- Top closure of a battery can, carrying terminals, burst disc and filling port. Sizes in mm from the centre of its top face; x runs along the long side.
- Can, 3003 aluminium: outside 173.9×71.5, corners R3; bore 172.3×69.9, R2.2; rim 1.4 down. The joint stays gas-tight for life.
- Terminals at x ±61.5: neck 15.4 across; six pegs, 2.8×0.5, on radius 10.5, two on the x axis, carry 6 Nm. A stop 3.4 down must squeeze a 2.0 rubber ring to 1.4 against the underside.
- Burst disc, central, fitted from below: 42.6×18.6×0.5, round-ended, long side across x; opening 38×14. The outlet's 0.1 film finishes 0.4 up.
- Port at x 24: rubber plug 3.7 across, head 4.6×0.6, under a flush 11×0.6 cap.
- Insulator below: four pegs, 2.8×0.5, at x ±25, y ±20; 11 hole at port.
- Pressure: 1.2 MPa once; bulging allowed. Temperature: -40 to 70 °C.
- Yearly: 1,000,000.

Many features at fixed places, a million times a year, suit a press: the lid is blanked, formed, coined and pierced from 3003 aluminium, which welds to the can.

The terminal stop sets the thickness. With 3.4 mm to the stop, a 2 mm lid leaves the 1.4 mm that the ring needs.

A 0.6 mm rebate rests on the can's rim. The tapered plug inside it has 0.05 mm of play a side, so it centres the lid and backs a laser seam made from the side.

Pegs enter blind pits, 3 mm across and 0.6 mm deep, which open no leak path. At 6 Nm each terminal peg bears 6000/(6 × 10.5) = 95 N, about 70 MPa.

The vent's surround is pressed up by 0.3 mm. This makes the disc's recess below and brings the film to its level above.

The port is a pressed well 1.4 mm deep, so the plug's head sits 0.2 mm under the cap. Its 3 mm hole squeezes the plug by 19%.

CAD program (CadQuery, mm):

```python
"""Lid. Its flat underside is at z = 0 and its top face at z = 2."""

import cadquery as cq

WIDTH = 174.1
THICK = 71.7
TERMINAL_PITCH = 123
VENT_L, VENT_W = 44, 20
CORNER_R = 3
FILM = 0.1
CAN_W, CAN_T = WIDTH - 2 * FILM, THICK - 2 * FILM
WALL = 0.8
BORE_W, BORE_T, BORE_R = CAN_W - 2 * WALL, CAN_T - 2 * WALL, CORNER_R - WALL
LID_T, LID_HOLE, COIN = 2, 15.6, 0.6  # COIN: depth of the lid's rebate, pits and cap seat
LID_PLAY, LEAD_IN = 0.05, 20  # the lid lies on the can's rim; its tapered plug centres it and backs the seam
VENT_RISE, VENT_INSET, VENT_LAND = 0.3, 0.5, 2.5  # raised rim, recessed below for the disc
SEAT_L, SEAT_W = VENT_L - 2 * VENT_INSET, VENT_W - 2 * VENT_INSET
MOUTH_L, MOUTH_W = SEAT_L - 2 * VENT_LAND, SEAT_W - 2 * VENT_LAND
FILL_X, FILL_D, WELL_D, WELL_DEPTH = 24, 3, 7, 1.4
CAP_D, CAP_PLAY = 11, 0.03  # flush in its seat for a butt weld
PIT_D = 3
KEYS = 6
KEY_R = 10.5
PEG_PITCH = 50, 40


def coined_lid():
    """The lid before it is pierced."""
    lid = (
        cq.Workplane("XY", origin=(0, 0, COIN))
        .rect(CAN_W, CAN_T)
        .extrude(LID_T - COIN)
        .edges("|Z")
        .fillet(CORNER_R)
    )

    # plug
    profile = (
        cq.Sketch()
        .rect(BORE_W - 2 * LID_PLAY, BORE_T - 2 * LID_PLAY)
        .vertices()
        .fillet(BORE_R - LID_PLAY)
    )
    plug = (
        cq.Workplane("XY", origin=(0, 0, COIN))
        .workplane(invert=True)
        .placeSketch(profile)
        .extrude(COIN, taper=LEAD_IN)
    )
    lid = lid.union(plug)

    # vent seat
    seat = (
        cq.Workplane("XY")
        .slot2D(SEAT_L + 2 * VENT_RISE, SEAT_W + 2 * VENT_RISE, 90)
        .extrude(VENT_RISE, taper=45)
    )
    lid = lid.union(seat.translate((0, 0, LID_T))).cut(seat)

    # well of the fill port
    well = cq.Workplane(
        obj=cq.Solid.makeCone(
            WELL_D / 2, WELL_D / 2 + WELL_DEPTH, WELL_DEPTH, pnt=cq.Vector(FILL_X, 0, -WELL_DEPTH)
        )
    )
    lid = lid.union(well).cut(well.translate((0, 0, LID_T)))

    # pits that key the terminals, and the cap's seat
    for x in (-TERMINAL_PITCH / 2, TERMINAL_PITCH / 2):
        lid = lid.cut(
            cq.Workplane("XY", origin=(x, 0, LID_T))
            .polarArray(KEY_R, 0, 360, KEYS)
            .circle(PIT_D / 2)
            .extrude(-COIN)
        )
    lid = lid.cut(
        cq.Workplane("XY", origin=(FILL_X, 0, LID_T)).circle(CAP_D / 2 + CAP_PLAY).extrude(-COIN)
    )

    # pits that locate the lower insulator
    return lid.cut(cq.Workplane("XY").rarray(*PEG_PITCH, 2, 2).circle(PIT_D / 2).extrude(COIN))


openings = (
    cq.Workplane("XY")
    .slot2D(MOUTH_L, MOUTH_W, 90)
    .extrude(2 * LID_T, both=True)
    .pushPoints([(-TERMINAL_PITCH / 2, 0), (TERMINAL_PITCH / 2, 0)])
    .circle(LID_HOLE / 2)
    .extrude(2 * LID_T, both=True)
    .pushPoints([(FILL_X, 0)])
    .circle(FILL_D / 2)
    .extrude(2 * LID_T, both=True)
)

result = coined_lid().cut(openings)
```
